- This tube is the insulating wall of a vacuum capacitor and keeps its two live ends apart, in test at 15 kV.
- Datum: lower brazed face, z = 0. The upper brazed face is at z = 64.
- A thin copper collar is brazed to each face. Its flange touches from about 60.3 to 64.4 mm diameter, and its bore of 58.4 mm can take up to 3 mm of a centring feature.
- Inside stand electrodes of 50.8 mm diameter; keep at least 1.5 mm clear of them.
- Outside, 75 mm diameter is free.
- Brazing near 800 °C, up to 125 °C in service, one atmosphere outside and under 1e-6 mbar inside.
- 2,000 needed yearly.

Alumina insulates, stays tight and survives brazing. The blank is pressed isostatically and fired, which favours a plain tube of even wall: 65 mm outside, 55 mm bore, 5 mm thick. The bore clears the electrodes by 2.1 mm. Over 64 mm the surface sees only 15/64 = 0.23 kV/mm on average; near the electrodes' rims it is more.

Firing does not hold the sizes that the joints need, so the ends are ground. Each gets a land of 58.35 mm diameter, 2.5 mm long, that centres the collar with 0.05 mm of play while cold. The shoulder around it is 3.3 mm wide and carries the collar's flange; it is metallised, so that the filler wets it. The land's wall is still 1.7 mm. The outward edges have 0.3 mm chamfers against chipping, and a bevel of the same size fills the corner at each land's root. This leaves the shoulder flat from 58.95 to 64.4 mm.

The part in build123d (millimetres):

```python
"""Ceramic tube."""

from build123d import *

BRAZE = 0.05  # play of a brazed seat, off the spigot
BODY_D = 65
CERAMIC_L = 64
CERAMIC_EDGE = 0.3
CERAMIC_BORE, LAND_L = 55, 2.5  # a ground land at each end locates it in the collar
COLLAR_D = 60
COLLAR_T = 0.8
COLLAR_BORE = COLLAR_D - 2 * COLLAR_T
SPIGOT_D = COLLAR_BORE - BRAZE
UP = (Align.CENTER, Align.CENTER, Align.MIN)
CUT = Mode.SUBTRACT


def barrel(d, z0, z1, mode=Mode.ADD):
    """A round step or bore on the piece's axis."""
    with Locations((0, 0, z0)):
        Cylinder(d / 2, z1 - z0, align=UP, mode=mode)


ends = -LAND_L, CERAMIC_L + LAND_L
with BuildPart() as tube:
    barrel(BODY_D, 0, CERAMIC_L)
    barrel(SPIGOT_D, *ends)
    barrel(CERAMIC_BORE, *ends, CUT)
    chamfer(tube.edges().filter_by(GeomType.CIRCLE), CERAMIC_EDGE)

result = tube.part
```
